The tether of our underwater crawler rises from a plug on the battery box to the head of the mast. On the way it passes a cross bar, and slack must not rub or snag there. Please design a guide that sits on the bar and holds the tether to one side.

The bar is level, 12 x 12 mm. The mast's legs leave about 30 mm clear at the bar, and 22 mm at 30 mm above its centre. From the bar's centre, the 8 mm tether passes 34 mm behind, 12 mm above and 19 mm to one side. One thread-forming screw, 3 x 16 mm, goes into the bar from behind, at mid-height. Only slack tether leans on it, a few newtons. Sea water and sun; five a year.

With so little load, the shape matters more than strength. I make it a 12 mm thick PETG plate on edge, printed flat, so the outline comes out smooth and needs no support.

A slot open at the bottom drops over the bar, with 0.3 mm of play. The plate can't turn on the bar, so one screw is enough. Its head sits in a 6.5 mm hole behind 6 mm of plastic, which leaves 10 mm of thread in the bar.

The nose stands 12 to 22 mm above the bar's centre and reaches 46 mm behind it, 8 mm past the tether's far side. At 26 mm it would end 4 mm short of the tether and not hold it. Slack that sags forward of the nose meets the plate's side and can't cross over. Further back, it can still swing past. The outline's corners are rounded by 2 mm to spare the jacket. Slack that leans on a side bears on the long edges round it. Square, they could chafe the jacket, so they have a 1 mm chamfer. A 3.4 mm cross hole lies above the screw.

CAD program (FreeCAD, mm):

```python
"""Tether guide. It straddles the mast's cross bar and keeps the tether to one side of it."""

import FreeCAD as App
import Part
from FreeCAD import Vector

AFT = Vector(1, 0, 0)
CLEAR = 3.4
HEAD_ROOM = 6.5
PLAY = 0.3
MAST_T = 12
BAR_Z = 150
BRACKET_W = 12
GUIDE_NOSE, GUIDE_HOLE_AT = 46, (14, 8)  # the nose ends 8 behind the tether's far side

GUIDE_SCREW = Vector(12, 0, BAR_Z)

half = MAST_T / 2
side = BRACKET_W / 2
across = Vector(0, BRACKET_W, 0)

points = [(-26, 6), (-half - 4, -half), (14, -half), (GUIDE_NOSE, 12), (GUIDE_NOSE, 22), (-24, 30)]
profile = Part.makePolygon([Vector(x, -side, z) for x, z in points + points[:1]])
guide = Part.Face(profile).extrude(across)
guide = guide.makeFillet(2, [e for e in guide.Edges if abs(e.CenterOfMass.y) < 0.01])
# slack leans on these edges
guide = guide.makeChamfer(1, [e for e in guide.Edges if abs(e.CenterOfMass.y) > side - 0.01])

# slot for the bar, and the cross hole
slot = Part.makeBox(MAST_T + PLAY, BRACKET_W, MAST_T, Vector(-half - PLAY, -side, -half))
hole_x, hole_z = GUIDE_HOLE_AT
cross_hole = Part.makeCylinder(CLEAR / 2, BRACKET_W, Vector(hole_x, -side, hole_z), across)
guide = guide.cut(slot).cut(cross_hole)

screw = GUIDE_SCREW - Vector(0, 0, BAR_Z)
guide = guide.cut(Part.makeCylinder(CLEAR / 2, MAST_T, screw - AFT * MAST_T, AFT))
guide = guide.cut(Part.makeCylinder(HEAD_ROOM / 2, 30, screw, AFT))

result = guide
Part.show(result)
```
